This is the fixed base of a 24 kg surgical robot arm. Heights count from the mounting face, angles from X.

- Column: four M8 threads at 45°, 135°, 225° and 315°, 6 mm dowels at 0° and 180°, all on a 166 mm circle. Stay within 210 mm across.
- Drive unit: its 107 mm flange rests at height 117. Eight M4 screws, 15° either side of each axis, and a 3 mm dowel at 0° lie on a 99 mm circle. Its 90 mm body and plugs hang to height 41.
- Turning arm: 120 mm across, from height 160. Its rubber lip seals the gap and wipes the base's flat top face on a circle of about 117 mm.
- Connector panel: 76 × 52 mm, at 90°, 78 mm out, centre height 50; M3 screws on 68 × 44 mm. Sockets need a 60 × 40 mm opening.
- Floor plate: 138 × 2 mm, its upper side at height 5, six M3 screws every 60° from 0° on a 129 mm circle. It carries a 104 mm board.

Loads peak at 182 Nm of tilt and 152 Nm of twist. IP54; 200 a year.

The base is a hollow housing with openings on three sides, so it is sand cast in A356 on one core and milled from three sides. The wall flares from 120 mm at the top to about 143 mm above the foot and is 4.5 mm thick.

The foot is 186 mm across and 12 mm thick. Spot faces leave 10 mm under the bolt heads. A 10 mm ledge at height 117 takes the drive, with a 90 mm bore for its body.

The floor opening is 118 mm, so the 104 mm board passes. Only 0.75 mm of metal stands between that opening and the O-ring groove, so the opening is cored 4 mm small and milled. The floor's screw holes break into the inside beyond the O-ring, so their threads need locking compound to seal.

A flat tower carries the panel. Its wall is 10 mm thick, which keeps the M3 holes blind, and a second O-ring groove runs round the window, inside the screws.

The model, in FreeCAD:

```python
"""Base."""

import math

import FreeCAD as App
import Part
from FreeCAD import Vector

BASE_HEIGHT = 159
WALL = 4
CAST_STOCK = 2
LEAD_IN = 0.5
CLEARANCE = {2.5: 2.9, 3: 3.4, 4: 4.5, 5: 5.5, 6: 6.6, 8: 9}
PITCH = {2.5: 0.45, 3: 0.5, 4: 0.7, 5: 0.8, 6: 1, 8: 1.25}

SHELL = 120  # across the links
FLANGE = 107  # gear: flange, screw circle
CIRCLE = 99
MOUNT_SCREW = 4
NOSE_LENGTH = 33
SPLINE_LENGTH = 12
STATOR = 85  # motor: outside
LEDGE = 10  # thickness of the ledge in the link
HOUSING = STATOR + 5

Z_OUTPUT = 12.5
SHIELD_PLATE = 3.5
HOUSING_FLANGE = 5
Z_SPLINE = Z_OUTPUT - 1 - NOSE_LENGTH
Z_GEAR = Z_SPLINE - SPLINE_LENGTH
Z_FLANGE = Z_GEAR - SHIELD_PLATE
Z_LEDGE = Z_FLANGE - HOUSING_FLANGE
CORD, CORD_GROOVE = 1.5, (2, 1.15)  # O-ring, and the width and depth of its groove
DOWEL_TIGHT = 2.98
MOUNT_ANGLES = [a for a in range(15, 360, 30) if a % 90 != 45]
TIE_ANGLES = range(45, 360, 90)
FOOT, FOOT_THICK, BASE_FLARE = 186, 12, 146
FOOT_CIRCLE, FOOT_BOLT, FOOT_DOWEL, SPOT_FACE = 166, 8, 6, (15, 2)
FLOOR = 138
FLOOR_RECESS = 5
FLOOR_OPENING = 118
FLOOR_CIRCLE = 129
FLOOR_CORD = 120  # bore of its O-ring
FLOOR_ANGLES = range(0, 360, 60)
PANEL = (76, 52, 2)
PANEL_Y = 78
PANEL_Z = 50
PANEL_WINDOW = (60, 40)
PANEL_SCREWS = (68, 44)
PANEL_WALL, PANEL_THREAD, WINDOW_CORNER, PANEL_LAND = 10, 6.8, 5.5, 1.25

UP, DOWN = Vector(0, 0, 1), Vector(0, 0, -1)


def polar(d, angles, z=0):
    """Places on a circle of diameter d."""
    return [Vector(d / 2 * math.cos(math.radians(a)), d / 2 * math.sin(math.radians(a)), z) for a in angles]


def revolved(edges):
    """The solid of a closed profile in the XZ plane, revolved about Z."""
    return Part.Face(Part.Wire(edges)).revolve(Vector(0, 0, 0), UP, 360)


def turned(*profile):
    """A revolved body that shapes a larger piece, from its (diameter, z) corners."""
    points = [Vector(d / 2, 0, z) for d, z in profile]
    return revolved(Part.makePolygon(points + points[:1]).Edges)


def drilled(places, d, depth, direction=DOWN):
    """Holes that go down from their places, unless another direction is given."""
    return [Part.makeCylinder(d / 2, depth, place, direction) for place in places]


def blind(places, d, depth):
    """Blind tapped holes: the thread, and the tap drill's run beyond it."""
    core, run = d - PITCH[d], depth + 3 * PITCH[d]
    tool = turned((0, 0), (d, 0), (d, -depth), (core, -depth), (core, -run), (0, -run - 0.18 * core))
    return [tool.transformed(place.toMatrix()) for place in places]


def radius_arc(start, end, radius):
    """An arc in the XZ plane that bulges to the left of its chord, or to the right if the radius is negative."""
    chord = end - start
    sagitta = abs(radius) - math.sqrt(radius ** 2 - (chord.Length / 2) ** 2)
    side = Vector(-chord.z, 0, chord.x).normalize()
    middle = (start + end) * 0.5 + side * math.copysign(sagitta, radius)
    return Part.Arc(start, middle, end).toShape()


def rounded_rectangle(width, height, radius):
    """A wire in the XY plane, centred on the origin."""
    x, y, r = width / 2, height / 2, radius
    k = r * (1 - math.sqrt(0.5))
    curves = [
        Part.LineSegment(Vector(-x + r, -y, 0), Vector(x - r, -y, 0)),
        Part.Arc(Vector(x - r, -y, 0), Vector(x - k, -y + k, 0), Vector(x, -y + r, 0)),
        Part.LineSegment(Vector(x, -y + r, 0), Vector(x, y - r, 0)),
        Part.Arc(Vector(x, y - r, 0), Vector(x - k, y - k, 0), Vector(x - r, y, 0)),
        Part.LineSegment(Vector(x - r, y, 0), Vector(-x + r, y, 0)),
        Part.Arc(Vector(-x + r, y, 0), Vector(-x + k, y - k, 0), Vector(-x, y - r, 0)),
        Part.LineSegment(Vector(-x, y - r, 0), Vector(-x, -y + r, 0)),
        Part.Arc(Vector(-x, -y + r, 0), Vector(-x + k, -y + k, 0), Vector(-x + r, -y, 0)),
    ]
    return Part.Wire([c.toShape() for c in curves])


SEAT = Vector(0, 0, BASE_HEIGHT)


def ledge_ring():
    """The ring that carries a drive, as cast."""
    front, back = Z_LEDGE + CAST_STOCK, Z_LEDGE - LEDGE
    return turned((HOUSING - 2 * CAST_STOCK, front - 0.5), (SHELL - 12, front), (SHELL - 3, front + 4),
                  (SHELL - 3, back - 5), (SHELL - 12, back - 0.5), (HOUSING - 2 * CAST_STOCK, back))


def seat_cuts():
    """Counterbore, H7 pilot, tapped holes and dowel hole for a drive."""
    bore = turned((0, 1), (FLANGE + 1, 1), (FLANGE + 1, Z_LEDGE), (HOUSING + 2 * LEAD_IN, Z_LEDGE),
                  (HOUSING, Z_LEDGE - LEAD_IN), (HOUSING, Z_LEDGE - LEDGE - 1), (0, Z_LEDGE - LEDGE - 1))
    return [bore, *drilled(polar(CIRCLE, MOUNT_ANGLES, Z_LEDGE), MOUNT_SCREW, LEDGE + 2),
            *drilled(polar(CIRCLE, [0], Z_LEDGE), DOWEL_TIGHT, LEDGE + 2)]


def base_wall(inset):
    """Three points of the arc of the base's flared wall."""
    return (Vector(BASE_FLARE / 2 - 1.5 - inset, 0, FOOT_THICK + 5), Vector(64.2 - inset, 0, 80),
            Vector(SHELL / 2 - inset, 0, BASE_HEIGHT))  # 1 degree of draft at the top


def panel_pad(inset, y, z0):
    """The tower for the connector panel, with draft; with an inset, the pocket behind the panel."""
    half, top = PANEL[0] / 2 + 5 - inset, PANEL_Z + PANEL[1] / 2 + 4 - inset
    lower = rounded_rectangle(2 * half + 2, y - 20, 5)
    lower.translate(Vector(0, (y + 20) / 2, z0))
    upper = rounded_rectangle(2 * half, y - 20, 5)
    upper.translate(Vector(0, (y + 20) / 2, top))
    return Part.makeLoft([lower, upper], True)


def base_skin():
    low, middle, top = base_wall(0)
    rim = Vector(FOOT / 2 - 0.4, 0, FOOT_THICK - 2)
    rim_top = Vector(FOOT / 2 - 2.4, 0, FOOT_THICK)
    fillet_start = Vector(low.x + 6, 0, FOOT_THICK)
    edges = Part.makePolygon([top, Vector(0, 0, BASE_HEIGHT), Vector(0, 0, 0), Vector(FOOT / 2, 0, 0), rim]).Edges
    edges += [
        radius_arc(rim, rim_top, -2),
        Part.LineSegment(rim_top, fillet_start).toShape(),
        radius_arc(fillet_start, low, 6),
        Part.Arc(low, middle, top).toShape(),
    ]
    return revolved(edges).fuse(panel_pad(0, PANEL_Y, FOOT_THICK - 2)).removeSplitter()


def base_room():
    """What the sand core leaves free. The floor's opening has stock, since the O-ring's groove lies close to it."""
    (low, middle, top), opening = base_wall(WALL + 0.5), FLOOR_OPENING / 2 - CAST_STOCK
    edges = Part.makePolygon([top, Vector(0, 0, BASE_HEIGHT), Vector(0, 0, 0), Vector(opening, 0, 0),
                              Vector(opening, 0, FOOT_THICK), Vector(low.x, 0, FOOT_THICK + 1), low]).Edges
    edges.append(Part.Arc(low, middle, top).toShape())
    room = revolved(edges).fuse(panel_pad(WALL + 0.5, PANEL_Y - PANEL_WALL, FOOT_THICK + 6)).removeSplitter()
    return room.cut(ledge_ring().translated(SEAT))


ON_PANEL = App.Placement(Vector(0, PANEL_Y, PANEL_Z), App.Rotation(Vector(1, 0, 0), -90))
PANEL_HOLES = [App.Placement(Vector(x * PANEL_SCREWS[0] / 2, y * PANEL_SCREWS[1] / 2, 0), App.Rotation())
               for x in (-1, 1) for y in (-1, 1)]


def cord_groove(bore, z0, z1):
    """The groove of an O-ring that is squeezed by a quarter between two faces."""
    inside, outside = bore + CORD - CORD_GROOVE[0], bore + CORD + CORD_GROOVE[0]
    return turned((inside, z0), (outside, z0), (outside, z1), (inside, z1))


def round_window(margin, depth):
    """A cut into the panel's face, to a line round the panel's window."""
    wire = rounded_rectangle(PANEL_WINDOW[0] + 2 * margin, PANEL_WINDOW[1] + 2 * margin, WINDOW_CORNER + margin)
    return Part.Face(wire).extrude(Vector(0, 0, -depth)).transformed(ON_PANEL.toMatrix())


def make_base():
    base = base_skin().cut(base_room())
    for cut in seat_cuts():
        base = base.cut(cut.translated(SEAT))
    base = base.cut(turned((0, 0), (FLOOR + 1, 0), (FLOOR + 1, FLOOR_RECESS), (FLOOR_OPENING, FLOOR_RECESS),
                           (FLOOR_OPENING, FOOT_THICK + 1), (0, FOOT_THICK + 1)))
    base = base.cut(cord_groove(FLOOR_CORD, FLOOR_RECESS, FLOOR_RECESS + CORD_GROOVE[1]))
    holes = drilled(polar(FLOOR_CIRCLE, FLOOR_ANGLES, FLOOR_RECESS), 3, FOOT_THICK - FLOOR_RECESS + 1.5, UP)
    holes += drilled(polar(FOOT_CIRCLE, TIE_ANGLES, FOOT_THICK), CLEARANCE[FOOT_BOLT], FOOT_THICK)
    holes += drilled(polar(FOOT_CIRCLE, TIE_ANGLES, FOOT_THICK - SPOT_FACE[1]), SPOT_FACE[0], 40 + SPOT_FACE[1], UP)
    holes += drilled(polar(FOOT_CIRCLE, (0, 180), FOOT_THICK), FOOT_DOWEL, FOOT_THICK)
    for hole in holes:
        base = base.cut(hole)
    base = base.cut(round_window(0, PANEL_WALL + 1))
    groove = round_window(PANEL_LAND + CORD_GROOVE[0], CORD_GROOVE[1]).cut(round_window(PANEL_LAND, CORD_GROOVE[1]))
    base = base.cut(groove)
    for hole in blind([ON_PANEL * at for at in PANEL_HOLES], 3, PANEL_THREAD):
        base = base.cut(hole)
    return base.removeSplitter()


result = make_base()
Part.show(result)
```
